- Job: leads outside air from a filter to a fan, so that the fan doesn't draw from inside the robot's body.
- Datum: z = 0 on the outer face of an upright metal plate, centred on the fan.
- Plate: air hole of 52 mm; four M4 button heads, 7.6 mm in diameter, on a 50 mm square.
- Filter: a soft foam disc, 82 mm in diameter and 12 thick, backed by a rigid wall. Its face is 13.7 mm from the plate at the centre and leans by 3°.
- Plate and wall are assembled blind and move against each other, as the wall hangs on rubber. The wall comes straight down past the plate, with the filter on it. Until the front cover is on, a hand can reach in from the robot's front.
- Air: 38 m³/h.
- Outdoor air, damp and dusty. One per robot, 150 a year.

The gap is uneven, moves, and closes out of sight. A rigid duct would need a fitted seal at its end; a soft one is its own seal. So the duct is a block of closed-cell foam, which neither lets air through nor soaks up water, cut by laser from 20 mm sheet and bonded to the plate.

Its 20 mm and the filter's 12 go into 25.7 mm, so the two foams together are squeezed by 6.3 mm. The 3° lean changes the gap by only 1.7 mm at each edge, and contact holds all round.

Contact alone doesn't seal, though, as the filter itself lets air through. Its rim stands out round the duct into the body, and from there air has only 3 to 5 mm of squeezed filter to pass under the duct's wall, against 12 mm from outside. As drawn, the filter is still bare, and the fan draws partly from the body. So the filter's designer is asked for a skin of silicone sealant, worked thinly into the filter's edge right up to the wall, and into its face toward the duct outside a 56 mm circle. It cures before assembly, so that it doesn't stick to the duct.

Nor does the wall close squarely on the duct. On its way down the filter's lower edge, 15.8 mm from the plate, catches the duct's free end by 4.2 mm and drags over it for the last 74 mm, which can fold the duct's wall or pull the filter loose. So a polyester sheet 0.3 mm thick, 120 mm long and 100 wide is taped to the plate 25 mm above the duct, and slopes out and hangs over it while the wall comes down. Then the tape is peeled off by hand from the front, and the sheet drawn out that way. Toward the robot's rear the sheet ends flush with the duct, as a rubber mount between plate and wall begins 1 mm further on and would trap a wider one. Its other 34 mm stand out to the front, as a grip. The sheet doesn't stay in the robot, so the model below has only the duct.

The bore is 56 mm, a little wider than the plate's hole. At 38 m³/h the air moves at 4.3 m/s.

The outside is 66 mm square, with 5 mm of wall at the sides. Round cuts at the corners clear the screw heads by 0.4 mm and leave 3 mm of wall. They also keep the block within 37.4 mm of the centre, inside the filter's edge.

The part in OpenSCAD (millimetres):

```openscad
// Fan duct. Foam between the column and the filter mat, so that the fan draws from outside and keeps the body under pressure.

$fn = 96;

DUCT = [66, 56, 20];
VENT_SCREWS = 50;

side = DUCT[0];  // a slip sheet covers the free end while the wall comes down past it
bore = DUCT[1];
length = DUCT[2];

module corners(a, b) {
    for (x = [-a / 2, a / 2], y = [-b / 2, b / 2])
        translate([x, y]) children();
}

linear_extrude(height = length)
    difference() {
        square(side, center = true);
        circle(d = bore);
        corners(side, side)
            circle(d = (side - VENT_SCREWS) * sqrt(2) + 8.4);  // clear of the fan's screws
    }
```
